The underside of a robot's foot is closed by a round steel plate, which must keep out coolant and oil, also under shallow water (IP67).

- The casting has a recess 167 mm in diameter round a 142 mm opening.
- The plate is drawn down onto a metal land outside the recess. This leaves a gap of 1.2 mm for the gasket.
- Eight M4 screws on a 156 mm circle pass through the gasket into blind threads. Nothing seals under their heads.
- The plate is 3 mm thick and comes off for service.
- 800 are needed a year.

The gasket is closed-cell nitrile sponge, which resists oil. A sheet 2 mm thick must close to 1.2 mm, a squeeze of 40 %, before the plate meets the metal land. That takes about 0.1 MPa, or 0.6 kN in all. Eight M4 screws at about 3 kN give 24 kN, so the land sets the squeeze. And 0.1 MPa is ten times the pressure under a metre of water.

The sponge gives way into its own cells, so it needs little room beside it. The ring is 166 mm across, which leaves 0.5 mm to the recess wall, so that it drops in without riding up on the land. Its inner edge, at 142 mm, is flush with the opening.

Solid nitrile, 1.5 mm thick, would have to close by only 20 %, but the screws can't do it. Solid rubber doesn't shrink when it is squeezed; it has to flow out sideways. Such a ring is eight times as wide as it is thick, and both faces grip it. At 60 Shore A it then takes about 12 MPa to close it by 20 %: over 5,700 mm², nearly 70 kN, against the screws' 24 kN. The plate would stop short of its land, and the fitter's torque would set the squeeze.

The screws stand in the gasket's path and their heads don't seal, so the rubber must close round each one. The ring is 12 mm wide, and the 4.5 mm holes keep 2.75 mm of rubber outside them and 4.75 mm inside. It is a flat shape with round holes, cut in one stroke on a steel-rule die, a cheap tool for 800 a year.

CAD program (build123d, mm):

```python
"""Bottom gasket."""

import math
from typing import NamedTuple
from build123d import *

CLEARANCE = {3: 3.4, 4: 4.5, 5: 5.5, 6: 6.6, 8: 9}
GASKET = 2  # closed-cell nitrile sponge, which the plate closes to 1.2
LID, LID_LAND = 3, 2.5  # the steel plate's thickness, and the width of the metal land round the gasket's recess
FLOOR_HOLE = 142
FLOOR_RECESS = 172
FLOOR_PCD = 156
Z = Vector(0, 0, 1)


def polar(r, angle):
    return r * math.cos(math.radians(angle)), r * math.sin(math.radians(angle))


def circle_of(pcd, count, start=0, about=(0, 0)):
    return [(about[0] + u, about[1] + v) for u, v in (polar(pcd / 2, start + 360 * k / count) for k in range(count))]


def outline(discs, inset=0):
    """The face inside a band laid anticlockwise round discs (u, v, radius); a negative radius is a hollow."""
    discs = [(Vector(u, v), r - inset if r < 0 else max(r - inset, 0.5)) for u, v, r in discs]
    if len(discs) == 1:
        return Face(Wire.make_circle(discs[0][1], Plane(discs[0][0])))
    runs = []
    for (p, r), (q, s) in zip(discs, discs[1:] + discs[:1]):
        out = (q - p).normalized().rotate(Axis.Z, -math.degrees(math.acos((r - s) / (q - p).length)))
        runs.append((p + out * r, q + out * s))
    return Face(Wire([edge for (a, b), (c, _) in zip(runs, runs[1:] + runs[:1]) for edge in (Edge.make_line(a, b), Edge.make_tangent_arc(b, b - a, c))]))


def sheet(face, thick):
    with BuildPart() as part:
        extrude(face, amount=thick, dir=Z)
    return part.part


def pierced(discs, *holes):
    """An outline less round holes (u, v, radius) and other outlines."""
    return (outline(discs) - [outline(hole if isinstance(hole, list) else [hole]) for hole in holes]).face()


FLOOR_SCREWS = circle_of(FLOOR_PCD, 8, 22.5)
GASKET_RECESS = FLOOR_RECESS - 2 * LID_LAND


class Plate(NamedTuple):
    discs: list
    thick: float
    windows: list  # outlines cut out of the sheet
    threads: list = ()  # (u, v, thread)


def holes_at(spots, d):
    return [[(u, v, d / 2)] for u, v in spots]


BOTTOM_PLATE = Plate([(0, 0, FLOOR_RECESS / 2 - 0.5)], LID, holes_at(FLOOR_SCREWS, CLEARANCE[4]))
BOTTOM_GASKET = Plate([(0, 0, GASKET_RECESS / 2 - 0.5)], GASKET, [*BOTTOM_PLATE.windows, [(0, 0, FLOOR_HOLE / 2)]])
sizes = BOTTOM_GASKET

result = sheet(pierced(sizes.discs, *sizes.windows, *([(u, v, m / 2)] for u, v, m in sizes.threads)), sizes.thick)
```
